Design the hard body of the thumb loop for kitchen scissors. With the pivot as origin and x towards the handles, it holds a 3 mm steel tang lying at z = 0 to 3: a strip from x = 34 to 97 and y = 3.3 to 11.2, narrowing to y = 8 at its end, a lug up to y = 14.1 at x = 68 to 77, and a root that rises to (32.5, 27.5) with a 4 mm hole at (27.5, 15).

The finger loop is 12.5 mm thick, centred on z = 0, and the two should lie level. Its near side is at y = -2, and its stop ends at y = 0, centred on x = 92.5, with a face of 7 by 4.8 mm. The stops meet with up to 292 N, and opening the scissors pulls the loop outwards with about 50 N. A soft lining goes inside and must stay put, leaving at least 25 by 18 mm for a thumb. Expect 60 °C washing water, and no open pockets once it is lined. We need 50,000 a year, in black.

Plastic moulded straight round the tang leaves no joint to glue, so this is black ABS with the finished blade as an insert. It fills the 4 mm hole and locks there. The mould parts at z = 0, which is also the middle of the 12.5 mm thickness, and the outer wall leans 8 degrees.

The near side lies at y = 2, so the closed loops stay 4 mm apart and only the stops touch. The stop's face matches its partner at 7 × 4.8 mm, where 292 N makes about 9 MPa. Steel passes 3.3 mm behind it and takes the load.

Inside, a rib 1.2 mm high runs round the opening, except at the cored corners and at the tang's lug, for the lining to wrap. The two thick corners are cored from the back to 1.5 mm past the middle, which evens out the plastic and gives the lining pockets to key into. A tapered print, 6 × 4 mm at the back, is left by the pin that supports the tang during moulding. The lining fills that too.

The model, in build123d:

```python
"""Thumb handle."""

import math
from functools import cache
from build123d import *

BLADE_T = 3
BEVEL_ANGLE = 36
HONE_ANGLE, HONE_W = 45, 0.4  # the bright line along the edge
HEEL_X, HEEL_R = -13.5, 0.5  # here the wheel swings off the edge
EDGE_RUN = 100  # from the heel on past the tip
BOW, RIDE, REACH = 0.4, 10, 105  # each blade is one arc, from the ride behind the pivot to BOW past the shear plane at the tip
BOW_R = (REACH**2 - RIDE**2) / (2 * BOW)
PIVOT_D = 8
ANCHOR_D = 4  # the ABS flows through the tangs
THUMB_ANCHORS = [(27.5, 15)]
THUMB_BLADE = [(-9, 9.2, 0), (-101.6, 0.7, 0.3), (-REACH, -4, 0.5), (-74.5, -10, 30), (7, -13.5, 12)]
TANG_END = [(30.5, 4, 3), (36, 3.3, 20), (97, 3.3, 1.6), (97, 8, 1.6)]  # under the stop
TANG_LUG = [(77, 11, 1.6), (75.5, 14.1, 1.6), (69.5, 14.1, 1.6), (68, 11.4, 1.6)]  # the mould grips it, the liner covers it
TANG_ROOT = [(34, 11.2, 9), (32.5, 27.5, 2)]  # a wide sweep where the bending is greatest
THUMB_NECK = [(15.3, 10.5, 15)]
THUMB_OUTLINE = THUMB_BLADE + TANG_END + TANG_LUG + TANG_ROOT + THUMB_NECK
HANDLE_T = 12.5  # centred on the shear plane, so the two lie level; the back's shape mirrors the front's
WALL_Z, CROWN_Z, GRIP_Z = 3.5, HANDLE_T / 2, 2  # heights of side wall, crown and the opening's wall
DRAFT, WALL_LEAN = 3, 8
RIB_W, RIB_Z, RIB_ROOT_Z = 1.5, 0.6, 1.1  # the liner wraps round this rib
PIN_X, PIN_Y, PIN_L, PIN_W = 73, 12.5, 6, 4  # a pin of the mould backs the tang; the liner fills its print and is gated there
CORE_Z = 1.5  # the thick corners are cored from the back to here, and the liner keys into them
OUTER_R, CREASE_R, OPENING_R = 1.2, 0.6, 2
GAP = 2  # half the gap between the closed handles
STOP_X, STOP_L, STOP_ROOT_L, STOP_Z = 92.5, 7, 16, 2.4
THUMB_LOOP = {
    "outline": [(31.5, GAP), (113.5, GAP), (119, 12.5), (94, 43.7), (50, 47), (21.3, 19.2)],
    "crown": [(33, 5.7), (109.6, 4.8), (116, 14.2), (94, 41.8), (51, 44.5), (25.4, 18.1)],
    "facet": [(21.6, 19.1, WALL_Z), (33, 5.7, CROWN_Z), (26.3, 19, CROWN_Z)],
    "funnel": [(34.2, 7.6), (74.4, 11.8), (108.7, 6.2), (114.6, 14.3), (93.5, 40.4), (51.4, 43), (28, 18.8)],
    "seam": [(39.6, 12.3), (74.2, 12.5), (108, 7.2), (113.8, 14.4), (93.2, 39.7), (51.6, 42.3), (36.7, 20.4)],
    "opening": [(44, 16.2), (73, 17), (104.7, 12), (106.8, 15), (90, 36.4), (52.6, 38.7), (40.6, 21.3)],
    "cores": [[(34.5, 25.5), (47, 38), (51, 35), (41, 21)], [(100, 7), (109.5, 5.5), (114, 12), (102, 17)]]}


def tan(degrees):
    return math.tan(math.radians(degrees))


def rounded(corners):
    """A face from corners (x, y, radius)."""
    with BuildSketch(mode=Mode.PRIVATE) as sketch:
        Polygon(*[c[:2] for c in corners], align=None)
        for x, y, radius in corners:
            if radius:
                fillet(sketch.vertices().sort_by_distance((x, y))[0], radius)
    return sketch.face()


def crease(points, z, radius, inset=0):
    """A loop's section at height z, moved inward by inset."""
    with BuildSketch(mode=Mode.PRIVATE) as sketch:
        Polygon(*points, align=None)
        if inset:
            offset(amount=-inset, kind=Kind.INTERSECTION)
        fillet(sketch.vertices(), radius)
    return Pos(Z=z) * sketch.face()


def inner_face(x):
    """How far the bowed inner face lies short of the shear plane at x; toward the tip it stands past it."""
    return (RIDE**2 - x**2) / (2 * BOW_R)


def edge_of(outline, side):
    """The heel of a cutting edge, the way to the tip, and the way into the blade. side: 1 in front, -1 behind."""
    (x0, y0, _), (x1, y1, _) = outline[:2]
    heel = Vector(HEEL_X, y0 + (y1 - y0) * (HEEL_X - x0) / (x1 - x0), side * inner_face(HEEL_X))
    way = (Vector(x1, y1, side * inner_face(x1)) - heel).normalized()
    return heel, way, Vector(0, 0, side).cross(way).normalized()


def bevel(outline, side):
    """What the wheel takes off the outer face: bevel and honed edge, with a round run-out at the heel."""
    heel, way, inward = edge_of(outline, side)
    hone_z, top, past = HONE_W * tan(HONE_ANGLE), BLADE_T + 1, 0.1
    with BuildPart(mode=Mode.PRIVATE) as ground:
        with BuildSketch(Plane(heel, x_dir=inward, z_dir=way)) as section:
            Polygon((-past, -past * tan(HONE_ANGLE)), (HONE_W, hone_z), (HONE_W + (top - hone_z) / tan(BEVEL_ANGLE), top), (-past, top), align=None)
        extrude(section.sketch, amount=EDGE_RUN, dir=way)
        revolve(section.sketch, Axis(heel - inward * HEEL_R, way.cross(inward)), 90)
    return ground.part


def blade(outline, anchors, side, flats=None):
    """Drawn free. Where the edges cross, each blade springs the other aside, so they press together there with 7 to 17 N."""
    tip, end = -REACH - 1, max(x for x, _, _ in outline) + 1
    with BuildPart() as part:
        with BuildSketch(Plane.XZ):  # side view: straight tang and ride, bowed blade
            with BuildLine():
                for t in (0, BLADE_T):
                    ThreePointArc([(x, side * (t + inner_face(x))) for x in (tip, 0, RIDE)])
                Polyline((RIDE, 0), (end, 0), (end, side * BLADE_T), (RIDE, side * BLADE_T))
                Line([(tip, side * (t + inner_face(tip))) for t in (0, BLADE_T)])
            make_face()
        extrude(amount=REACH, both=True)
        with BuildSketch():
            add(rounded(outline))
            with BuildSketch(mode=Mode.SUBTRACT):  # pivot hole
                Circle(PIVOT_D / 2)
                if flats:
                    Rectangle(2 * PIVOT_D, flats, mode=Mode.INTERSECT)
            with Locations(anchors):
                Circle(ANCHOR_D / 2, mode=Mode.SUBTRACT)
        extrude(amount=2 * BLADE_T, both=True, mode=Mode.INTERSECT)
        add(bevel(outline, side), mode=Mode.SUBTRACT)
    return part.part


def ring(loop):
    """A whole loop, ABS and liner as one: wall, chamfer and crown outside, a faceted funnel inside."""
    with BuildPart(mode=Mode.PRIVATE) as part:
        loft([crease(loop["outline"], 0, OUTER_R), crease(loop["outline"], WALL_Z, OUTER_R, WALL_Z * tan(WALL_LEAN)),
              crease(loop["crown"], CROWN_Z, CREASE_R)], ruled=True)
        loft([crease(loop["opening"], 0, OPENING_R), crease(loop["opening"], GRIP_Z, OPENING_R, -GRIP_Z * tan(DRAFT)),
              crease(loop["funnel"], CROWN_Z, CREASE_R)], ruled=True, mode=Mode.SUBTRACT)
        if "facet" in loop:  # a triangle cut across the chamfer at the neck
            split(bisect_by=Plane(Face(Wire.make_polygon(loop["facet"]))), keep=Keep.BOTTOM)
        mirror(about=Plane.XY)
    return part.part


def cores(loop):
    """The drafted pockets in the back of a loop."""
    depth = CROWN_Z + 1 + CORE_Z
    with BuildPart(mode=Mode.PRIVATE) as part:
        for pocket in loop["cores"]:
            loft([crease(pocket, CORE_Z - depth, CREASE_R), crease(pocket, CORE_Z, CREASE_R, depth * tan(DRAFT))])
    return part.part


def seat(loop, side):
    """The room that the ABS leaves for the liner, with its rib, the print of the pin and the cored pockets."""
    slope, top = tan(DRAFT), CROWN_Z + 0.5
    steps = [(0, RIB_W), (RIB_Z, RIB_W - RIB_Z * slope), (RIB_ROOT_Z, (top - RIB_ROOT_Z) * slope), (top, 0)]
    with BuildPart(mode=Mode.PRIVATE) as part:
        loft([crease(loop["seam"], z, CREASE_R, inset) for z, inset in steps], ruled=True)
        mirror(about=Plane.XY)
        with BuildSketch(Plane.XY.offset(-top)), Locations((PIN_X, side * PIN_Y)):
            SlotOverall(PIN_L, PIN_W, rotation=90)
        extrude(amount=top + min(0, side * BLADE_T), taper=DRAFT)
        add(cores(loop))
    return part.part


def frame(loop, side):
    """The ABS loop with its stop, before the tang takes its room."""
    with BuildPart(mode=Mode.PRIVATE) as part:
        for y, length, height in ((0, STOP_L, STOP_Z), (GAP + 1, STOP_ROOT_L, WALL_Z + 0.3)):  # closing stop
            with BuildSketch(Plane.XZ.offset(-side * y)), Locations((STOP_X, 0)):
                Trapezoid(length, height, 90 - DRAFT, align=(Align.CENTER, Align.MIN))
        loft(ruled=True)
        mirror(about=Plane.XY)
        add(ring(loop))
        add(seat(loop, side), mode=Mode.SUBTRACT)
    return part.part


@cache
def make_thumb_blade():
    return blade(THUMB_OUTLINE, THUMB_ANCHORS, 1)


loop = THUMB_LOOP
insert = make_thumb_blade()
side = 1

with BuildPart() as part:
    add(frame(loop, side))
    add(insert, mode=Mode.SUBTRACT)

result = part.part
```
